Six of these hold a removable cup plate against the body of a vacuum gripper while there is no vacuum; that makes 9,000 a year. Each swings on a fixed 4 mm pin between lugs 10.6 mm apart. From the pin's axis, the underside of the 3 mm plate lies 27 mm down, and a slot in it, 3 mm wide and 12 mm long, is centred 4.5 mm inboard; the plate's edge is 0.5 mm outboard. Each clip must pull the plate up with at least 30 N, open and close by finger, and stay open while the plate is changed. Below the plate, cup necks begin 13 mm inboard of the pin, and the load can rise to 21 mm under the plate.

One strip of spring steel can be hinge, spring, hook and handle, so the clip is stamped from 0.5 mm stainless 301, 10 mm wide, and formed without any second piece.

Its top curls 270 degrees round the pin. Formed slightly tight, the curl drags on the pin and holds the clip open. The leaf below is bowed to a 45 mm radius, which lets it stretch. Bow and heel are overbent, so latching springs them by 2 mm; at an estimated 18 N/mm that pulls with 36 N. The pull acts about 7 mm from the bow: 36 × 7 / 0.42 mm³ gives 600 MPa, which hard-rolled 301 bears.

The heel passes under the plate's edge, and a rounded crest snaps up into the slot. Beyond it the strip turns down into a finger tab that ends 8.5 mm below the plate, clear of cups and load.

The part in FreeCAD (millimetres):

```python
"""Clip. A leaf that grips its pin, pulls the plate up, and snaps into it with the crest of its hook; a finger behind the tab draws it off.

It is drawn latched and on its pin. Free, after springback, it must be bent further than drawn: the curl by 7 degrees, the bow by 8 and the heel by 13. Formed as drawn, it would neither grip nor pull."""

import FreeCAD as App
import Part
from FreeCAD import Vector

SIDES = (1, -1)
CLIP_W = 10
CLIP_T = 0.5
PIN_D = 4
CLIP_START = 286
KNUCKLE_R = PIN_D / 2
CLIP_PATH = [0.6, (KNUCKLE_R, -270), 1.6, (45, -32), 1.15, (2, -104), 2.65, (2, 65), 3.2, (2, 62), 4.5]  # the whole strip: flats, and bends as (inside radius, degrees) for curl, bow, heel, crest and tab


def turn(vector, angle):
    """Turn a vector in the XZ plane, from +x towards +z."""
    return App.Rotation(Vector(0, -1, 0), angle).multVec(vector)


def beside(point, heading, side):
    """The point on one face of the strip, beside a point of its middle line."""
    return point + turn(heading, 90) * (side * CLIP_T / 2)


radial = turn(Vector(1, 0, 0), CLIP_START)
heading = turn(radial, -90)
point = radial * (KNUCKLE_R + CLIP_T / 2) - heading * CLIP_PATH[0]
start = Part.LineSegment(*[beside(point, heading, s) for s in SIDES]).toShape()
faces = {s: [] for s in SIDES}
for step in CLIP_PATH:
    if isinstance(step, tuple):
        radius, angle = step[0] + CLIP_T / 2, step[1]
        centre = point + turn(heading, 90 if angle > 0 else -90) * radius
        middle = [(centre + turn(point - centre, angle * u), turn(heading, angle * u)) for u in (0, 0.5, 1)]
    else:
        middle = [(point, heading), (point + heading * step, heading)]
    for s in SIDES:
        points = [beside(p, h, s) for p, h in middle]
        curve = Part.Arc(*points) if isinstance(step, tuple) else Part.LineSegment(*points)
        faces[s].append(curve.toShape())
    point, heading = middle[-1]
end = Part.LineSegment(*[beside(point, heading, s) for s in SIDES]).toShape()

profile = Part.Face(Part.Wire(faces[1] + [end] + faces[-1][::-1] + [start]))
clip = profile.translated(Vector(0, -CLIP_W / 2, 0)).extrude(Vector(0, CLIP_W, 0))

result = clip
Part.show(result)
```
